Purpose: fix a robot's wrist tube to the forearm post, so that the wrist comes off as one unit.

Datum: the tube axis on the post's front face, z forward, mm.
- The aluminium tube is 40 outside and ends 13 deep in a 40.2 socket in the post.
- The post is 54 wide. M4 screws come through it from behind at (±20, ±20) and project 6 from its face.
- Each bat stroke bends the joint with about 20 N m and pulls it forward with about 30 N, up to 85 times a minute.
- The forearm cover leaves 45 from the axis upward and to each side.
- Keep it light, as it swings with the arm. Indoor use, 200 a year.

Screws into a 3 mm tube wall would be weak, so a separate flange is bonded round the tube and screwed to the post. It is a square of 54 mm, as wide as the post, milled from 9.5 mm aluminium plate.

The bore is 40.2 mm, which leaves 0.1 mm all round for retaining compound. Bending loads the bond in shear by 20,000 / (π × 20² × 9.5) = 1.7 MPa, which such a compound carries easily. A 0.5 mm lead-in at one end holds a fillet of it.

The four M4 threads go right through the plate, so the 6 mm of projecting screw engages 1.5 diameters. They lie 6 mm of metal outside the bore. Tilting about the edge, the two far screws take about 210 N each, far below their preload, so the joint doesn't open at each stroke.

The model, in CadQuery:

```python
"""Wrist flange."""

import cadquery as cq

POST_HALF = 27
WRIST_TUBE = (40, 3)
WRIST_FLANGE_T = 9.53
WRIST_FLANGE_BOLTS = 40

POST_SEAT = WRIST_TUBE[0] + 0.2


def make_wrist_flange():
    """Bonded on the wrist tube, it takes the stroke's bending into the post"""
    return (
        cq.Workplane("XY")
        .rect(2 * POST_HALF, 2 * POST_HALF)
        .extrude(WRIST_FLANGE_T)
        .edges("|Z")
        .fillet(5)
        .faces(">Z")
        .workplane(origin=(0, 0, WRIST_FLANGE_T))
        .cskHole(POST_SEAT, POST_SEAT + 1, 90)
        .faces(">Z")
        .workplane(origin=(0, 0, WRIST_FLANGE_T))
        .rarray(WRIST_FLANGE_BOLTS, WRIST_FLANGE_BOLTS, 2, 2)
        .hole(4)
    )


result = make_wrist_flange()
```
